A take-out robot stands on a press platen, and its long beam reaches out to one side. Two upright side plates carry the beam from the foot. Design the side plate; 300 are needed a year.

Datum: middle of the foot's top face, x toward the beam's free end.

- The foot plate runs from x = −300 to 300. The side's middle plane stands 105 mm from the foot's centreline.
- Bolt heads on the foot begin 118 mm from that centreline.
- The beam's flat underside is 645 mm up. It is stiffened inside by 8 mm cross walls centred at x = 0 and x = 1,388; the side must support it under both.
- Flat plates will close the box between the two sides, along their sloping edges.
- Worst load at the foot: 16 kN down and 7 kN m in the plate's own plane.
- The joints to foot and beam are permanent. Indoor use.

The foot ends at x = 300, but the beam needs support at 1,388, so the plate has to lean out. I make it a four-cornered plate: 560 mm long at the foot and 1,403 mm at the top, from x = −6 to 1,397. Both cross walls then stand over it. The rear edge leans 23° from upright and the front edge 60°. Both are straight, so plain flats can close the box.

The material is 10 mm S235, which welds easily. At the foot the bending stress is 7 × 10⁶ / (10 × 560² / 6) = 13 MPa, and the direct load adds 16,000 / 5,600 = 3 MPa. Stiffness matters more here than strength. The outer face lies 110 mm from the centreline, 8 mm inside the bolt heads.

Laser cutting gives the whole outline in one pass with no tooling. There are no holes or bends, so the same blank serves on either side.

CAD program (build123d, mm):

```python
"""Pedestal side. x and z run from the middle of the foot's top face; y = 0 is the plate's own middle plane, 105 mm from the foot's centreline."""

import math
from build123d import *

PEDESTAL_L = 560
PEDESTAL_H = 645
PEDESTAL_T = 10
BACK_LEAN, BELLY_LEAN = 23, 60  # from upright

back, belly = (PEDESTAL_H * math.tan(math.radians(a)) for a in (BACK_LEAN, BELLY_LEAN))
with BuildPart() as side:
    with BuildSketch(Plane.XZ):
        Polygon((-PEDESTAL_L / 2, 0), (PEDESTAL_L / 2, 0), (PEDESTAL_L / 2 + belly, PEDESTAL_H), (back - PEDESTAL_L / 2, PEDESTAL_H), align=None)
    extrude(amount=PEDESTAL_T / 2, both=True)

result = side.part
```
